Please design the front cover of a submerged pump's housing. The housing is a steel pan, 170 mm wide and 252 mm high with 25 mm corners, open at the front. At mid-height each side has a 3.2 mm hole for a 4.2 mm tapping screw, 10.8 mm behind the rim.

Cleaner reaches the pump through this cover. A foam pad lies on its outside, centred 56 mm below the middle. A filter cover presses the pad on; it has a flat flange 114 mm square and 0.8 mm thick. The user must be able to lift the filter cover straight up and drop it back without tools, and it mustn't fall forward. The pump draws up to 19 L/min. There are no loads beyond handling. Volume is 4,000 a year.

Besides closing the housing, the cover has to carry a filter that lifts out. Separate rails would mean more welding, so the guides are made from the sheet itself. Three lips, 40 mm wide, are lanced out at the bottom and both sides. They leave 1.5 mm for the 0.8 mm flange and its paint, with 0.5 mm of play at each side. The top is open.

The part is 1 mm DC01, punched on a turret, which makes the holes and lips in one set-up. Behind the pad are 49 holes of 7 mm. At 19 L/min the flow through them is only 0.17 m/s.

Two ears, 30 mm wide, fold back over the housing's sides with 0.3 mm of play and take the screws. Powder coat finishes it.

The lanced openings leave a narrow slit beside the flange, so a little cleaner bypasses the pad.

CAD program (CadQuery, mm):

```python
"""Housing cover."""

import cadquery as cq
from math import radians, tan

SHEET = 1
M4_HOLE = 4.5
HOUSING_W, HOUSING_H, HOUSING_R = 170, 252, 25
COVER_W = HOUSING_W - 0.4
COVER_EAR = (30, 20)
COVER_R = 0.5
COVER_SCREW = 12
FILTER_Y = -56
FILTER_FLANGE = 11
FILTER = (92, 92)
GRILLE_D, GRILLE_PITCH, GRILLE_N = 7, 11, 7
LIP_W, LIP_L, LIP_H, PLAY = 40, 8, 2.5, 0.5  # lanced lips that hold the filter cover
LIP_ROOT = FILTER[0] / 2 + FILTER_FLANGE + 2 * SHEET
LIPS = [
    cq.Location((0, FILTER_Y, 0), (0, 0, 1), angle) * cq.Location((0, LIP_L / 2 - LIP_ROOT - play, 0))
    for angle, play in ((-90, PLAY), (0, 0), (90, PLAY))
]
UP = (True, True, False)

a, (ear_w, ear_l), k = COVER_W / 2 + COVER_R, COVER_EAR, SHEET / 2 * tan(radians(22.5))

lip = (
    cq.Workplane("YZ", origin=(0, -LIP_L / 2, 0))
    .polyline([
        (-k, 0),
        (k, 0),
        (LIP_H + k, LIP_H),
        (LIP_L - 0.8, LIP_H),
        (LIP_L - 0.8, LIP_H + SHEET),
        (LIP_H - k, LIP_H + SHEET),
        (-k, SHEET),
    ])
    .close()
    .extrude(LIP_W / 2 - 0.05, both=True)
)
slot = cq.Workplane("XY").box(LIP_W, LIP_L, SHEET, centered=UP)

# The ears are bent down from a strip across the cover
inside = (
    cq.Workplane("XY", origin=(0, 0, SHEET - ear_l))
    .box(2 * a, ear_w, ear_l - SHEET, centered=UP)
    .edges("|Y and >Z")
    .fillet(COVER_R)
)
ears = (
    cq.Workplane("XY", origin=(0, 0, SHEET - ear_l))
    .box(2 * (a + SHEET), ear_w, ear_l, centered=UP)
    .edges("|Y and >Z")
    .fillet(COVER_R + SHEET)
    .cut(inside)
)
screws = (
    cq.Workplane("YZ", origin=(0, 0, SHEET - COVER_SCREW))
    .circle(M4_HOLE / 2)
    .extrude(COVER_W, both=True)
)
grille = (
    cq.Workplane("XY", origin=(0, FILTER_Y, 0))
    .rarray(GRILLE_PITCH, GRILLE_PITCH, GRILLE_N, GRILLE_N)
    .circle(GRILLE_D / 2)
    .extrude(SHEET)
)

part = (
    cq.Workplane("XY")
    .box(COVER_W, HOUSING_H, SHEET, centered=UP)
    .edges("|Z")
    .fillet(HOUSING_R)
    .union(ears)
    .cut(screws)
    .cut(grille)
)
for place in LIPS:
    part = part.cut(slot.val().moved(place)).union(lip.val().moved(place))

result = part
```
